- Covers the opening in a rover's deck through which most of its fuses are changed.
- Opening: 200 x 80 mm with 8 mm corner radii, in flat 2 mm sheet.
- Fixing points in the deck: four M4 threads on a 214 x 94 mm rectangle about the opening's centre.
- A flat rubber gasket, 1 mm thick, lies between the two and is to be squeezed by 0.15 mm.
- Must keep out dust and light rain.
- Taken off by hand tool in the field, often in gloves.
- One a year.

The lid only has to press a gasket, so it is a flat plate without folds. It overlaps the opening by 14 mm all round, which makes it 228 x 108 mm. The screws then run down the middle of the lap, 7 mm from the lid's edge and 7 mm from the opening, and the gasket has rubber on both sides of each screw. Corners are rounded to 7 mm so that they don't catch gloves or cables.

It is laser-cut from 2 mm 5052-H32, tumbled to take off the sharp edges, and powder-coated. Holes are 4.5 mm for M4.

Six screws hold it, one at each corner and one in the middle of each long side. With the corner screws alone, the middle of the long sides would be 107 mm from the nearest screw, and the lid would miss the 0.15 mm squeeze there altogether. Solid rubber of about 3 MPa needs 3 x 0.15 x 14 = 6.3 N per mm of lap, and under that load half the lid's width (54 x 2 mm, I = 36 mm4) would bow by 6.3 x 214^4 / (384 x 70,000 x 36) = 14 mm between the screws, even with its ends held level.

The middle screws are not enough by themselves: on solid rubber the lid would still bow by 6.3 x 107^4 / (185 x 70,000 x 36) = 1.8 mm between them and the corners. So the gasket has to be softer too, and both neighbours have to change. The deck's designer is asked for two more M4 threads, in the middle of the opening's long sides and 94 mm apart. The gasket's designer is asked for soft closed-cell sponge rubber, 3 mm thick instead of 1 mm and squeezed by 0.75 mm, with six 7 mm holes for the screws.

The screws are M4 x 10. Round each sits a metal spacer, 8 mm across and 2.25 mm long, or the tightened screw crushes the sponge flat and bends the lid. The tight hole in the sponge keeps the spacer from dropping among the fuses.

The squeeze takes about 0.5 N per mm, under which the lid bows by 0.5 x 107^4 / (185 x 70,000 x 36) = 0.14 mm between screws, and the edge of the deck by about as much. That leaves 0.75 - 2 x 0.14 = 0.47 mm of squeeze at the weakest place. It should be tried with a spray of water. The model below is the lid alone, without gasket, screws or spacers.

The part in build123d (millimetres):

```python
"""Fuse lid."""

from build123d import *

SKIN = 2
CLEAR = {3: 3.4, 4: 4.5, 5: 5.5, 6: 6.6, 8: 8.5}
LID_OPENING = (200, 80)
LID_LAP = 14


def corners(length, width, at=(0, 0)):
    return [(at[0] + sx * length / 2, at[1] + sy * width / 2) for sx in (-1, 1) for sy in (-1, 1)]


# The two in the middle of the long sides keep the lid from bowing off its gasket
LID_SCREWS = corners(*(side + LID_LAP for side in LID_OPENING)) + [(0, s * (LID_OPENING[1] + LID_LAP) / 2) for s in (-1, 1)]


def lid_blank():
    with BuildSketch() as blank:
        RectangleRounded(*(side + 2 * LID_LAP for side in LID_OPENING), LID_LAP / 2)
        with Locations(*LID_SCREWS):
            Circle(CLEAR[4] / 2, mode=Mode.SUBTRACT)
    return blank.sketch


with BuildPart() as lid:
    extrude(lid_blank(), SKIN)

result = lid.part
```
